The joint between two 100 A busbar trunking lengths closes with a steel cover, which brings four sprung copper bridges onto the blades. This part holds those bridges. Sizes are in mm from the joint's centre, depths from the cover's back face.

- Bridges at 15 pitch, each of two plates 1.5 thick; their middles run from 6.2 in front to 3.8 behind.
- Jaws and clips, 28.8 to 42.3 either way, reach back over 2.5 thick blades; clips press 1.9 behind.
- Plates float 0.3 each way; empty jaws stay 1.9 open.
- Cover opening 68 high, with notches 8 wide to ±35.5.
- Lid, 9.9 in front and 1 thick, then a 1.8 housing wall; 3.7 holes at ±52, ±25. The lid's ribs reach back to the bridges, 6.2 in front.
- Trays 12 behind, or 8 outside ±29.
- Pushing on takes 60 N a bridge, borne by the cover.
- Insulates 500 V poles; halogen-free, 960 °C glow wire.
- 5,000 a year.

Four live bridges must float yet stay apart, and their push must reach the steel. One moulding in PA6-GF30 V0 insulates them, and its glass adds stiffness.

Five walls, 1.5 mm thick at the floor, part the four cells. They run back to 0.5 mm from the trays, so they also screen the blades' ends. The 1.8 mm floor stops at ±28.5 mm, which leaves windows for the jaws.

Guide slots of 6.3 mm leave two plates on a blade 0.4 mm a side, enough for the float. A 1.9 mm rib between the plates reaches past the clips' line of pressure, so empty jaws stay open and lie flat.

Pushing on loads the lid with 4 x 60 = 240 N, which its weld passes to the walls and floor. Five ribs, 5.5 mm deep, lead this to two wings that lap 2.5 mm behind the cover's edges. Lugs locate in its notches. Four 3.5 mm studs locate the lid and, hot-staked, hold the housing.

The model, in build123d:

```python
"""Bridge carrier. Its studs are drawn as hot-staked.

x runs along the trunking and z across the poles, both from the joint's centre; y runs from front to back, with the cover's back face at y = 1.2.
"""

from build123d import *

POLE_PITCH = 15
POLES = [k * POLE_PITCH for k in (1.5, 0.5, -0.5, -1.5)]    # N, L1, L2, L3
BETWEEN = [-POLE_PITCH, 0, POLE_PITCH]
BARRIER_Z = 29                          # wall between the outer poles and earth
BARRIERS = [-BARRIER_Z, *BETWEEN, BARRIER_Z]
SIDES = (1, -1)
DRAFT, GAP = 0.6, 0.2                   # on moulded walls; play between mouldings
ROOT_R = 0.4                            # in the inside corners of mouldings
STEP_Y = 3.2
STRAP_T = 2
BLADE_T = 2.5
BED_Y = 13.2                            # face of the tray, on which the blades lie
LEDGE_Y = 9.2
COVER_T = 0.8
COVER_Y = (STEP_Y - STRAP_T - COVER_T, STEP_Y - STRAP_T)    # the cover's front and back faces
NOTCH_W = 8
NOTCH_Z = 35.5
WALL = 1.8
PANEL_Y = -11.5
STUD_X, STUD_Z, STUD_D = 52, 25, 3.5
STUD_HEAD_D, STUD_HEAD_H, STUD_HEAD_R = 6, 1.2, 1
CEILING_Y = PANEL_Y + WALL
LID_Y = (CEILING_Y, CEILING_Y + 1)      # the lid is welded on all walls of the carrier, and shuts each pole in a cell of its own
FLOOR_RIBS, FLOOR_RIB_T = range(-20, 21, 10), 1.3           # behind the carrier's floor: they lead the bridges' push on the lid to the wings, and so to the steel cover
CARRIER_FLOOR = (28.5, 36.5)            # half length, half height over its wings
CARRIER_X, CARRIER_WALL, CARRIER_EAR, CARRIER_LEAN = 42.5, 1.5, 56, 0.6
BRIDGE_T = 1.5
BRIDGE_Y = (-5, 5)
SLOT_Y = (BRIDGE_Y[0], BRIDGE_Y[1] + 2 * GAP)               # from the lid's ribs to the carrier's floor
JAW_FLOAT, GUIDE_PLAY = 0.3, 0.4        # each way across the poles, so that both plates find the blade
GUIDE_X, SPREADER_X, GUIDE_Y = (27, CARRIER_FLOOR[0]), 27.5, -2
FAR = 200                               # for cuts that go right through
UP = (Align.CENTER, Align.CENTER, Align.MIN)


def mid(span):
    return (span[0] + span[1]) / 2


def size(span):
    return abs(span[1] - span[0])


def about(centre, width):
    return centre - width / 2, centre + width / 2


def signed(side, span):
    return side * span[0], side * span[1]


def facing(y):
    """The plane at depth y as seen from the front: x to the right, z up."""
    return Plane.XZ.offset(-y)


def drafted(plane, wide, high, deep, mode, radius=0):
    with BuildSketch() as foot:
        Rectangle(wide, high)
        if radius:
            fillet(foot.vertices(), radius)
    block = plane * extrude(foot.sketch, amount=deep, taper=DRAFT, mode=Mode.PRIVATE)
    add(block, mode=mode)


def pad(x, y, z, mode=Mode.ADD, radius=0):
    """A moulded block or pocket that stands on y[0] and narrows by its draft toward y[1]."""
    drafted(Plane((mid(x), y[0], mid(z)), (1, 0, 0), (0, y[1] - y[0], 0)), size(x), size(z), size(y), mode, radius)


def roots(part, y):
    """The inside corners where walls stand on the floor at depth y."""
    return [edge for edge in part.edges().filter_by_position(Axis.Y, y - 0.01, y + 0.01) if edge.bounding_box().size.Y < 0.01 and edge.is_interior]


def block(x, y, z, mode=Mode.ADD):
    with Locations((mid(x), mid(y), mid(z))):
        Box(size(x), size(y), size(z), mode=mode)


def rounds(places, d, y=(-FAR, FAR), mode=Mode.SUBTRACT):
    """Holes or pins along y at the places (x, z)."""
    with Locations(*[(x, mid(y), z) for x, z in places]):
        Cylinder(d / 2, size(y), rotation=(90, 0, 0), mode=mode)


def pair(x, z):
    return [(x, side * z) for side in SIDES]


def four(x, z):
    return pair(x, z) + pair(-x, z)


def carrier_body(stud_end):
    """Four walled slots. Its wings lie behind the cover, and its four studs pass through the lid and the housing in front."""
    floor, length, outer_z = SLOT_Y[1], about(0, 2 * CARRIER_X + CARRIER_WALL), BARRIER_Z + CARRIER_WALL / 2
    inner, outer, rim, ear = CARRIER_X, CARRIER_X + CARRIER_WALL, LID_Y[1], LID_Y[1] + WALL
    with BuildPart() as carrier:
        with BuildSketch():                                 # end walls and ears
            Polygon((inner, COVER_Y[0]), (inner + CARRIER_LEAN, rim), (CARRIER_EAR, rim), (CARRIER_EAR, ear),
                    (outer + CARRIER_LEAN, ear), (outer, COVER_Y[0]), align=None)
            mirror(about=Plane.YZ)
        extrude(amount=outer_z, both=True)
        pad(about(0, FAR), (floor, rim), about(0, 2 * outer_z), Mode.INTERSECT)
        block(about(0, 2 * CARRIER_FLOOR[0]), (floor, floor + WALL), about(0, 2 * BARRIER_Z))
        for z in BARRIERS:
            pad(length, (floor, rim), about(z, CARRIER_WALL))
            pad(length, (floor, (BED_Y if z in BETWEEN else LEDGE_Y) - 0.5), about(z, CARRIER_WALL))
        fillet(roots(carrier, floor + WALL), ROOT_R)
        edges = sorted([-BARRIER_Z, BARRIER_Z, *[edge for z in POLES for edge in about(z, BLADE_T + 2 * (BRIDGE_T + GUIDE_PLAY))]])
        for guide in zip(edges[::2], edges[1::2]):          # ribs that guide the plates and stop the springs
            for side in SIDES:
                pad(signed(side, GUIDE_X), (floor, GUIDE_Y), guide)
        for z in POLES:                                     # holds an empty jaw open
            pad(about(0, 2 * SPREADER_X), (floor, GUIDE_Y), about(z, BLADE_T - 2 * JAW_FLOAT))
        for side in SIDES:                                  # wings, and lugs in the cover's notches
            block(about(0, 2 * CARRIER_FLOOR[0]), (COVER_Y[1], COVER_Y[1] + WALL), signed(side, (BARRIER_Z, CARRIER_FLOOR[1])))
            block(about(0, NOTCH_W - GAP), COVER_Y, signed(side, (BARRIER_Z, NOTCH_Z - GAP)))
        for x in FLOOR_RIBS:
            pad(about(x, FLOOR_RIB_T), (floor + WALL, BED_Y - 0.5), about(0, 2 * BARRIER_Z))
        rounds(four(STUD_X, STUD_Z), STUD_D, (rim, stud_end), Mode.ADD)
    return carrier.part


def stud_head():
    with BuildPart() as head:
        Cylinder(STUD_HEAD_D / 2, STUD_HEAD_H, align=UP)
        fillet(head.edges().group_by(Axis.Z)[-1], STUD_HEAD_R)
    return head.part


with BuildPart() as carrier:
    add(carrier_body(PANEL_Y))
    with Locations(facing(PANEL_Y)), Locations(*four(STUD_X, STUD_Z)):
        add(stud_head())

result = carrier.part
```
